Each corner of a welding fixture needs a shelf for a locating block and for the corner of the aluminium frame being welded.

Datum: the point under the block's middle; y toward the work, x outward along the fixture's long side. The block is 95 long and 60 wide, with two M8 threads in its underside at x = ±30. It is screwed up from below and must be adjustable by 6 mm either way in y. The work's wall lies from y = 30 to 60.

The fixture's rails, 40 mm square tube, meet underneath: one covers y = 30 to 70, the other x = −25 to 15, and neither goes past x = 15 or below y = 30. Outside them, 180 mm is free.

Someone may lean on the shelf with 1,000 N. Four to a fixture, 1,200 a year.

This is a 210 mm square of 10 mm S235 plate, laser cut in one pass with its slots and 5 mm corner radii. It spans x = −55 to 155 and y = −115 to 95. The inner part lies across both rails, with an edge on each to weld. The rest projects past the corner, more than the block itself needs.

That projection sets the thickness. A person's 1,000 N on the far corner acts 202 mm from the rails' corner, across a section 191 mm wide: 202,000 / (191 × 10² / 6) = 63 MPa, well under 235.

Two slots at x = ±30 are 9 mm wide and 21 long, which gives an M8 screw its 6 mm either way. At full shift a 16 mm washer reaches y = 14 and still clears the rail at 30, so the block can be moved after the plate is welded down.

CAD program (OpenSCAD, mm):

```openscad
// Corner plate.

$fn = 96;

CLEARANCE = 9; // M8
RAIL = 40;
CORNER_PLATE = [210, 210];
SHELF = 10;
PLATE_CORNER = 5;
BLOCK = [60, 80];
NEST_SHIFT = 6;
BLOCK_SCREWS = [[-30, 0], [30, 0]];
CORNER_OVERHANG = 50;
eps = 0.01;

// A rounded rectangle.
module oblong(size, radius) {
    offset(r = radius)
        square([size[0] - 2 * radius, size[1] - 2 * radius], center = true);
}

module block_slot() {
    hull()
        for (y = [-NEST_SHIFT, NEST_SHIFT])
            translate([0, y])
                circle(d = CLEARANCE);
}

difference() {
    translate([CORNER_OVERHANG, BLOCK[0] / 2 - RAIL, 0])
        linear_extrude(SHELF)
            oblong(CORNER_PLATE, PLATE_CORNER);

    for (p = BLOCK_SCREWS)
        translate([p[0], p[1], -eps])
            linear_extrude(SHELF + 2 * eps)
                block_slot();
}
```
